Each leg of a sheet gripper hangs on a brass bush with an M22 x 1.5 outside thread, clamped through a 5 mm frame plate. The piece wanted here sits above and below the plate, on washers of 32 mm outside diameter, and is loosened and retightened to level the tool. The leg pulls down with up to 530 N. A stiffening rib on the plate ends 24 mm from the bush's axis, and the piece must turn past it. Four legs with two each make 800 a year. The tool is carried by a robot, so grams count, and oil mist is usual.

Hexagon bar already has the spanner flats, so the piece is sawn from it, then faced, chamfered and threaded on a lathe. In aluminium 6061 it weighs about 12 g, against 35 g in steel, and there are eight on the tool. Clear anodising protects it.

The hexagon is 36 mm across flats. Its faces cover the 32 mm washer completely, and its corners reach 20.8 mm from the axis, so it turns past the rib with about 3 mm to spare.

A height of 6 mm gives four turns of the M22 x 1.5 thread. Spread over the thread's root cylinder, 530 N is only about 1.4 MPa (530 / (π x 20.2 x 6)), so the height is ample for the load. The corners are turned off at 30 degrees on both faces, so either side can go against the washer.

The part in FreeCAD (millimetres):

```python
"""Lock nut."""

import math
import FreeCAD as App
import Part
from FreeCAD import Vector

BUSH_D = 22
NUT_AF, NUT_H = 36, 6


def half_section(*points):
    """A closed outline of (radius, height), to be revolved about Z."""
    outline = [Vector(r, 0, z) for r, z in points]
    return Part.Face(Part.makePolygon(outline + outline[:1]))


def make_nut_blank(across_flats, height):
    """A hexagon whose corners are turned off at 30 degrees on both faces."""
    corner = across_flats / math.sqrt(3)
    drop = (corner - across_flats / 2) * math.tan(math.radians(30))
    points = [
        Vector(corner * math.cos(math.radians(60 * i)), corner * math.sin(math.radians(60 * i)), 0)
        for i in range(6)
    ]
    hexagon = Part.Face(Part.makePolygon(points + points[:1])).extrude(Vector(0, 0, height))
    turned = half_section(
        (0, 0),
        (across_flats / 2, 0),
        (corner, drop),
        (corner, height - drop),
        (across_flats / 2, height),
        (0, height),
    ).revolve(Vector(0, 0, 0), Vector(0, 0, 1), 360)
    return hexagon.common(turned)


nut = make_nut_blank(NUT_AF, NUT_H)
nut = nut.cut(Part.makeCylinder(BUSH_D / 2, NUT_H))

result = nut
Part.show(result)
```
